- Joins two thin-walled fuselage shells end to end, lines them up and keeps their section in shape.
- The datum is the joint plane. The outside of the shells there is 84 mm wide and 95 mm high, a rounded oval that tapers toward the tail.
- Each shell has a recess 9 mm deep from the joint, with a 1 mm wall around its mouth and a shoulder at the bottom.
- The joint is permanent and hidden inside.
- Bending at the joint: 34 N on the tailplane, 227 mm behind it, gives 7.7 N m.
- Two servo leads pass through the middle with their plugs, 28 × 9 × 4 mm.
- 3 needed a year.

Bending puts a line load of about 7,700 / (π × 43²) = 1.3 N/mm into the joint. Spread over a 9 mm lap, that is 0.15 MPa in the glue, so the available depth is ample.

The piece is a ring 18 mm long. Its rear half follows the taper, while its front half is no larger than the joint, so that it can pass the front shell's mouth. A gap of 0.15 mm is left for glue. Its spigot wall is 0.9 mm.

A plain band that thin would let the oval flatten. Near the joint plane a 1.4 mm thick web therefore runs round inside, reaching 6 mm in from the fuselage's outer surface. The middle stays open, about 72 × 83 mm, for the leads.

Sintered PA12 follows the changing oval without a tool. The ring is printed lying flat and left unpainted, since it is hidden and must be glued.

The part in CadQuery (millimetres):

```python
"""Tail former. The joint plane lies at y = 520; y runs aft and z up."""

import math
import cadquery as cq

WALL = 0.9  # fuselage
BOND = 0.15
POD = [
    (-472, 0, -57, -57, -57, 2, 2),
    (-468, 13, -72, -39, -56, 2, 2),
    (-454, 27, -86, -18, -53, 2.1, 2.1),
    (-430, 40, -97, -3, -51, 2.2, 2.2),
    (-390, 53, -105, 10, -49, 2.3, 2.3),
    (-330, 63, -110, 19, -47, 2.4, 2.5),
    (-260, 68, -112, 24, -45, 2.4, 2.6),
    (-180, 70, -112, 27, -43, 2.4, 2.6),
    (-50, 70, -109, 31, -41, 2.5, 2.6),
    (100, 68, -104, 29, -39, 3.3, 2.6),
    (230, 63, -98, 26, -37, 3, 2.6),
    (360, 55, -91, 23, -34, 2.6, 2.5),
    (460, 47, -83, 21, -31, 2.4, 2.4),
    (580, 37, -68, 18, -27, 2.3, 2.3),
    (700, 27, -50, 14, -23, 2.3, 2.3),
    (780, 20, -41, 10, -21, 2.3, 2.3),
    (840, 13, -36, 2, -20, 2.2, 2.2),
    (862, 6, -31, -10, -21, 2, 2),
]
JOINTS = (-91, 288, 520)  # where the sections meet
FORMER_REACH, FORMER_WEB = 9, 6  # spigot into each section, depth of the ring
FORMER_SEAT = 1


def between(rows, run, s):
    """The row at s, on curves through rows that stand at the places run. They never overshoot a row."""
    k = max(i for i in range(len(rows) - 1) if run[i] <= s)
    step, sizes = run[k + 1] - run[k], []
    t = (s - run[k]) / step
    for column in zip(*rows):
        rates = [(b - a) / (q - p) for a, b, p, q in zip(column, column[1:], run, run[1:])]
        slopes = [rates[0], *(2 * a * b / (a + b) if a * b > 0 else 0 for a, b in zip(rates, rates[1:])), rates[-1]]
        sizes.append((1 + 2 * t) * (1 - t) ** 2 * column[k] + t * t * (3 - 2 * t) * column[k + 1] + t * (1 - t) * step * ((1 - t) * slopes[k] - t * slopes[k + 1]))
    return sizes


def pod_row(y):
    """The fuselage's sizes at y, on a curve that rounds the nose."""
    return between(POD, [math.sqrt(row[0] - POD[0][0]) for row in POD], math.sqrt(y - POD[0][0]))[1:]


def pod_section(y, wall, moved_to=None, within=None):
    """The fuselage's outline at y, less a wall, and no larger than at the station within."""
    (half, belly, back, widest, above, below), other = pod_row(y), pod_row(within or y)
    half, belly, back = min(half, other[0]), max(belly, other[1]), min(back, other[2])
    inset = [wall * math.hypot(1, b - a) for a, b in zip(pod_row(y - 0.5), pod_row(y + 0.5))]
    points = []
    for k in range(24):
        s, c = math.sin((k + 0.5) * math.pi / 12), -math.cos((k + 0.5) * math.pi / 12)
        high, n = (back - widest - inset[2], above) if c > 0 else (widest - belly - inset[1], below)
        r = (abs(s) ** n + abs(c) ** n) ** (-1 / n)
        points.append(cq.Vector((half - inset[0]) * r * s, moved_to or y, widest + high * r * c))
    return cq.Wire.assembleEdges([cq.Edge.makeSpline(points, periodic=True, parameters=list(range(25)))])


def lap_section(y, way, wall, past=0):
    """The outline at the end of a former, aft (way 1) or ahead of the joint at y. It passes the mouth at y."""
    far = y + way * FORMER_REACH
    return pod_section(far, wall, far + way * past, within=y)


y = JOINTS[2]


def ring(wall, past):
    sections = [lap_section(y, -1, wall, past), pod_section(y, wall), lap_section(y, 1, wall, past)]
    return cq.Workplane(obj=cq.Solid.makeLoft(sections, True))


web = cq.Workplane("XY").box(180, 1.4, 180).translate((0, y + 1, -40))
opening = cq.Solid.extrudeLinear(pod_section(y, FORMER_WEB, y - 0.5), [], cq.Vector(0, 3, 0))

result = (
    ring(FORMER_SEAT + BOND, 0)
    .cut(ring(FORMER_SEAT + BOND + WALL, 0.5).cut(web))
    .cut(cq.Workplane(obj=opening))
)
```
